- A line-following robot needs its two floor sensors held out ahead of the chassis, one strip for each: 6,000 a year.
- Chassis plate: its underside is 16 mm above the floor. The fixing hole, for M3, is 5 mm behind the front edge and 5 mm in from the side. Under the plate, 10 mm straight behind that hole, sits the idler bracket's M3 nut, 5.5 mm across flats.
- Sensor board: one M3 hole, to sit 18.5 mm ahead of the chassis hole. A 2 mm spacer goes on top of the board.
- With the sensor about 2.5 mm above the floor, the spacer's top is 13 mm above it.
- Pupils shift the sensor forward or back by at least 2 mm to tune it.
- If the robot is put down nose first, 5.3 N pushes up on the sensor board's plug, 32 mm ahead of the chassis hole.

Between the plate at 16 mm and the spacer at 13 mm there is room for a flat strip 3 mm thick, and that thickness alone sets the sensor's height. Moulded in ABS, it needs no slide.

It is 30 x 10 mm with a slot at each end, 9 mm long and 3.2 mm wide. On the chassis screw the strip can slide 3 mm forward; backward, the nut of the idler bracket stops it almost at once. The sensor's own slot gives another 1.5 mm forward and over 3 mm backward. Both slots are alike, so the strip can't be fitted the wrong way round. There is also a plain 3.2 mm hole in the middle.

That hole is the weak place ahead of the plate's edge. With 6.8 mm of width left, 5.3 N acting 23.5 mm further out gives 125 / 10.2 = 12 MPa, about a third of what ABS stands. With strip and sensor fully forward, the rear slot reaches past the plate's edge and sees about 16 MPa there.

The model, in build123d:

```python
"""Sensor strip. Origin: the middle of its underside, 8.5 mm ahead of the chassis hole; x forward, z up."""

from build123d import *

LEAD_IN = 0.3
M3_CLEAR = 3.2
STRIP_L = 30
STRIP_W = 10
STRIP_T = 3
STRIP_SLOT_AT = 8.5
STRIP_SLOT_L = 9

with BuildPart() as strip:
    with BuildSketch():
        RectangleRounded(STRIP_L, STRIP_W, 1)
        with Locations((-STRIP_SLOT_AT, 0), (STRIP_SLOT_AT, 0)):
            SlotOverall(STRIP_SLOT_L, M3_CLEAR, mode=Mode.SUBTRACT)
        Circle(M3_CLEAR / 2, mode=Mode.SUBTRACT)
    extrude(amount=STRIP_T)
    chamfer(strip.faces().sort_by(Axis.Z)[-1].outer_wire().edges(), LEAD_IN)

result = strip.part
```
